The hub links a drive's output bearing to the disc that carries a patient's hand. Heights are from the underside of the mounting plate; the hub passes its 74 mm opening.

- Bearing inner ring: bore 20, outside 41, top face at −1, six M3 threads on a 28 circle. A rubber seal starts at 40.5 diameter and must stay free.
- Encoder ring: bore 40, 18 high, underside at 8; it must run true.
- Disc: underside at 28, 6 thick, 12 mm bore, three M4 screws on a 28 circle, and a slot for a 4 mm pin at 14 mm radius. A loose cover above it centres on the same 12 mm, and has 2.5 mm of depth for it.

Torque is 5.4 N m, with an estimated 20 N m if the disc hits its stop in a runaway. The hand adds 7.8 N m of tilt. The disc comes off for service. 40 a year.

Three things must run true to one axis: bearing, encoder ring and disc. So the hub is turned from 6061 bar, with diameters of 19.98, 39.98 and 11.98 mm for them.

The face on the bearing is 36 mm across. It touches only the inner ring; the 46 mm shoulder for the encoder ring starts 2 mm higher, clear of the seal. The top pilot is 8 mm high, 6 for the disc and 2 for the cover.

Six M3 screws go down through the hub into the bearing, with heads sunk 3.5 mm so that the disc lies flat. At 20 N m they need 20 / 0.014 / 0.15 / 6 = 1.6 kN each to hold by friction.

The disc's three M4 threads and the pin's hole lie between these screws on the same 28 mm circle, 30° apart, which leaves 2.2 mm between a counterbore and a thread. All holes are made in one milling set-up.

The part in CadQuery (millimetres):

```python
"""Output hub."""

import math
import cadquery as cq

TOP_Z = 720
BOARD_T = 15
FRAME_TOP = TOP_Z - BOARD_T
PLATE = (740, 110, 8)
PLATE_Z = FRAME_TOP - PLATE[2]
DISC_GAP = 5
DISC_T = 6
DISC_Z = TOP_Z + DISC_GAP
BEARING = (20, 70, 12)  # crossed roller bearing
BEARING_Z = -13
INNER_R = 14
RING_SEAT_D = 36  # touches the inner ring only
SINK = (6, 3.5)  # counterbore of an M3 cap screw
HUB_D = 40
HUB_SHOULDER = (46, PLATE[2])
HUB_TOP = DISC_Z - PLATE_Z
HUB_PILOT = (12, DISC_T + 2)  # centres the turntable and its cover
DOWEL = (4, 10)
SLIP = 0.02  # play of a pilot, off the shaft
LEAD_IN = 0.5
PITCH = {3: 0.5, 4: 0.7, 5: 0.8, 6: 1, 8: 1.25, 10: 1.5}
CLEAR = {3: 3.4, 4: 4.5, 5: 5.5, 6: 6.6, 8: 9}


def polar(radius, angle):
    return radius * math.cos(math.radians(angle)), radius * math.sin(math.radians(angle))


def circle_of(radius, count, start=0):
    return [polar(radius, start + 360 * k / count) for k in range(count)]


def chamfered(profile):
    """The corners of a turned section, given as (diameter, z) or (diameter, z, chamfer), as (radius, z)."""
    plain, points = [cq.Vector(p[0] / 2, p[1]) for p in profile], []
    for k, (corner, given) in enumerate(zip(plain, profile)):
        if len(given) == 2:
            points.append(corner)
        else:
            points += [corner + (plain[j % len(plain)] - corner).normalized() * given[2] for j in (k - 1, k + 1)]
    return [(p.x, p.y) for p in points]


def turned(profile):
    return cq.Workplane("XZ").polyline(chamfered(profile)).close().revolve(360, (0, 0, 0), (0, 1, 0))


def drilled(d, depth):
    """A blind hole below z = 0, with the drill's point."""
    return turned([(0, 0), (d, 0), (d, -depth), (0, -depth - 0.3 * d)])


def tapped(d, depth):
    """A blind thread below z = 0, drilled three pitches deeper."""
    core, end = d - PITCH[d], depth + 3 * PITCH[d]
    return turned([(0, 0), (d, 0), (d, -depth), (core, -depth), (core, -end), (0, -end - 0.3 * core)])


INNER_HOLES = circle_of(INNER_R, 6)
DISC_HOLES = circle_of(INNER_R, 3, 30)
DOWEL_AT = polar(INNER_R, 90)
BEARING_TOP = BEARING_Z + BEARING[2]
HUB_THREAD = 12
HUB_PROFILE = [
    (0, BEARING_TOP - 3), (BEARING[0] - SLIP, BEARING_TOP - 3, LEAD_IN), (BEARING[0] - SLIP, BEARING_TOP), (RING_SEAT_D, BEARING_TOP, 0.3), (RING_SEAT_D, BEARING_TOP + 2),
    (HUB_SHOULDER[0], BEARING_TOP + 2, 0.5), (*HUB_SHOULDER, 0.3), (HUB_D - SLIP, HUB_SHOULDER[1]), (HUB_D - SLIP, HUB_TOP, LEAD_IN), (HUB_PILOT[0] - SLIP, HUB_TOP),
    (HUB_PILOT[0] - SLIP, HUB_TOP + HUB_PILOT[1], LEAD_IN), (0, HUB_TOP + HUB_PILOT[1])]
DOWEL_DEEP = 6

hub = (
    turned(HUB_PROFILE)
    .copyWorkplane(cq.Workplane("XY", origin=(0, 0, HUB_TOP)))
    .pushPoints(INNER_HOLES)
    .cboreHole(CLEAR[3], SINK[0], SINK[1])
)
for x, y in DISC_HOLES:
    hub = hub.cut(tapped(4, HUB_THREAD).translate((x, y, HUB_TOP)))
hub = hub.cut(drilled(DOWEL[0] - SLIP, DOWEL_DEEP + 1).translate((*DOWEL_AT, HUB_TOP)))

result = hub
```
